For urgent samples, a nurse or technician holds an open blood tube up to an analyzer, and this probe draws 130 µL from near its floor. The probe hangs from a valve whose socket takes 2 mm tube to a depth of 6 mm; measured down from the socket's mouth, the parked wash cup's 8 mm stem ends at 58.5 mm and the nut round it at 56.5 mm, and the sample tube, 11 mm wide and 74 mm deep inside, rises until its rim meets one of them. The cup slides along the probe through a 2.2 mm hole to rinse it after each sample, and 600 probes are needed a year.

Reach sets the length. A tube held central always lets the stem in, so its rim meets the nut and its floor is 56.5 + 74 = 130.5 mm below the socket's mouth. I end the probe at 129.5 mm, so its tip stays 1 mm off the floor. With the rim against the stem, the floor is at 58.5 + 74 = 132.5 mm, and the tip stays 3 mm off it. Adding the 6 mm in the socket gives 135.5 mm.

A probe only 1 mm longer would touch the floor with the rim against the nut; the floor could then shut the tip and spoil an urgent draw.

Straight 2 mm tube of 316 stainless, sawn to length and deburred inside and out at both ends, does the whole job. A burr would narrow the bore, scrape the cup's hole and could cut the hand that holds the sample tube. The steel resists blood and rinse, and its smooth outside passes the cup's hole with 0.1 mm clearance all round.

The bore is 0.6 mm and holds 0.283 × 135.5 = 38 µL, under a third of the draw. The tip is open and cut square: no stopper has to be pierced, and an end opening reaches lower blood than a side hole would.

CAD program (CadQuery, mm):

```python
"""Probe. z = 0 is its tip, and z runs up to its end in the valve's socket, whose mouth is at z = 129.5.

VALVE_Z, DRIP_Z and PROBE_TIP_Z are heights above the bench; DRIP_Z + SKIN is that of the socket's mouth.
"""

import cadquery as cq

SKIN = 1.5
VALVE_Z = 440
PROBE_TIP_Z = 268  # 1 mm off the sample tube's floor when the tube's rim meets the cup's nut
DRIP_Z = VALVE_Z - 44
SAMPLE_BORE = 0.6

PROBE_L = DRIP_Z + SKIN + 6 - PROBE_TIP_Z


def fine_tube(length, bore=SAMPLE_BORE):
    return cq.Workplane("XY").circle(1).circle(bore / 2).extrude(length)


result = fine_tube(PROBE_L)
```
